Parts climb inside a vibratory bowl and leave through an opening in its wall, to go on in a pan that runs round the outside. This part is the outer boundary of that passage. Heights are from the passage's floor; angles are about the bowl's axis, along the feed.
- Bowl wall: outer radius 165 mm, open from -41.5° to 0°.
- The pan's outer wall begins at 0°, inner radius 220.2 mm, rim 28 mm high.
- The pan's floor begins at 0°, 16 mm below the passage's floor; the pan's wall hangs 4 mm below that.
- Parts are up to 6.5 mm high and must not be turned or jammed on the way.
- Everything vibrates together at about 55 Hz, and a joint that works loose would rattle.
- 60 a year.

Parts leave a circle along its tangent, so a straight wall on that tangent steers them least. From radius 165 mm, the tangent at -41.5° reaches radius 220.2 mm at exactly 0°, where the pan's wall begins. Its length is √(220.2² - 165²) = 145.8 mm, less 0.1 mm for the weld. So the piece is a flat rectangle, with no rolling or folding.

The height is 48 mm: 28 up to the pan's rim, so the rim runs on without a step, and 20 down to the lower edge of the pan's wall, so that edge runs on too.

It is 2 mm sheet of 304, laser cut, stiff enough to be welded at both ends and along the passage's floor. The outside is painted with the bowl. A plain rectangle serves bowls of either hand.

The part in OpenSCAD (millimetres):

```openscad
// Lead wall, drawn lying flat about its middle: x runs along it, y is up, and the passage's floor is at y = -4.

$fn = 96;

WELD_GAP = 0.1;
BOWL_R = 165;
BOWL_T = 2;
PAN_SKIRT = 4;

// The return pan round the bowl: its floor's width, its rim's height at the start, and its floor's there.
pan_w = 55;
pan_rim = 368;
pan_high = 324;
pan_r = BOWL_R + pan_w + 2 * WELD_GAP;

// The lead wall is a tangent of the bowl.
lead_l = sqrt(pow(pan_r, 2) - pow(BOWL_R, 2)) - WELD_GAP;

// A plate about the origin, on z = 0.
module flat(w, h, t) {
    linear_extrude(t)
        square([w, h], center = true);
}

module lead_wall() {
    flat(lead_l, pan_rim - pan_high + PAN_SKIRT, BOWL_T);
}

lead_wall();
```
